- Cover for the gear pocket in a gripper's side; it also carries the outer end of the gear's pin.
- Depths count inward from the body's side face, on the pin's axis. A mounting plate may lie on that face.
- The pocket is 19 mm wide down to 2.45 mm, then 16.5 mm.
- The gear's end face is at 4.4 mm, and it must turn freely.
- Two round rack shafts, 9.49 mm thick, run past the gear, one on each side and square to the pin. Their axes are 7.6 mm deep and 11.4 mm from the pin's axis. Their 10 mm bores break through the pocket's wall from 3.7 mm down.
- A circlip for a 19 mm bore lies with its underside at 1.65 mm; its lugs reach in to 5.9 mm from the axis.
- The pin is hardened steel, 3 mm thick and 11.8 mm long. Its other end slips into a hole that starts at 10.55 mm and is 2.3 mm deep.
- Side load from the pin at the cover: about 250 N.
- Grease must stay in, dust and coolant mist out.
- 600 a year.

Since the pin's position sets the gear mesh, the cover has to be located closely. Its rim is 18.98 mm, only 0.02 mm under the 19 mm seat. The part is turned complete from 6061-T6 bar, so rim and pin hole share one chucking.

The pin is pressed into a 2.98 mm blind hole, 3.3 mm deep. Over 2.7 mm of full contact, 250 N gives 31 MPa, which aluminium bears easily. The rim is too thin for that depth, so a 9 mm boss rises through the circlip, 1.4 mm clear of its lugs. It stops 0.1 mm below the side face, or level with it when the rim lies against the circlip, so it stays out of the mounting plate's way.

The rim is 0.7 mm thick and lies between the pocket's step and the circlip with 0.1 mm of play. Below it, a 16.3 mm spigot carries an O-ring of 1 mm cord in a 14.9 mm groove. The spigot ends 0.15 mm before the gear. Its 0.3 mm chamfer keeps it 0.13 mm clear of the rack shafts, which a square edge would strike. The O-ring bears on the pocket's wall about 3.1 mm down, above the place where the shafts' bores break through.

CAD program (CadQuery, mm):

```python
"""Pinion cap. The face toward the pinion lies on z = 0; the pin is pressed into it."""

import cadquery as cq

LEAD = 0.3  # lead-in of bores, pockets and spigots
SMALL_LEAD = 0.2  # on narrow lands
COVER_GROOVE = (14.9, 1.3)
COVER_CLIP = dict(bore=19, thick=1, groove=20, slot=1.1, lug=4.1, back=2.2, gap=5)
PINION_DEPTH = 4.4
PINION_PLAY = 0.15
NEEDLE_BORE = 3
POCKET_D = 16.5
COVER_SEAT_D = COVER_CLIP["bore"]
COVER_SEAT_DEPTH = 2.45
COVER_FLANGE = 0.7
COVER_DEPTH = PINION_DEPTH - PINION_PLAY
COVER_L = COVER_DEPTH - 0.1
COVER_STEP = COVER_DEPTH - COVER_SEAT_DEPTH
COVER_FLANGE_D = COVER_SEAT_D - 0.02  # g6 in H7: it carries the pin's outer end
COVER_SPIGOT_D = POCKET_D - 0.2
COVER_BOSS_D = 9
COVER_SEAL_Z = COVER_STEP - COVER_GROOVE[1] / 2
COVER_PIN_D, COVER_PIN_DEPTH = NEEDLE_BORE - 0.02, 3.3  # the pin is pressed to the floor of this hole


def turned(*corners):
    """A solid of revolution about z through (diameter, z) corners."""
    return (
        cq.Workplane("XZ")
        .polyline([(d / 2, z) for d, z in corners])
        .close()
        .revolve(360, (0, 0), (0, 1))
    )


def bored(d, depth, lead=LEAD):
    """The shape of a hole that goes up from z = 0."""
    return turned((0, 0), (d + 2 * lead, 0), (d, lead), (d, depth), (0, depth))


def groove(size, z, rim):
    """The ring that a groove (diameter, width), centred on z, takes out as far as the diameter rim."""
    d, width = size
    return turned((d, z - width / 2), (rim, z - width / 2), (rim, z + width / 2), (d, z + width / 2))


flange = COVER_STEP + COVER_FLANGE
cap = (
    turned((0, 0), (COVER_SPIGOT_D - 2 * LEAD, 0), (COVER_SPIGOT_D, LEAD), (COVER_SPIGOT_D, COVER_STEP), (COVER_FLANGE_D - 2 * SMALL_LEAD, COVER_STEP),
           (COVER_FLANGE_D, COVER_STEP + SMALL_LEAD), (COVER_FLANGE_D, flange), (COVER_BOSS_D, flange),
           (COVER_BOSS_D, COVER_L - LEAD), (COVER_BOSS_D - 2 * LEAD, COVER_L), (0, COVER_L))
    .cut(groove(COVER_GROOVE, COVER_SEAL_Z, POCKET_D))
    .cut(bored(COVER_PIN_D, COVER_PIN_DEPTH))
)

result = cap
```
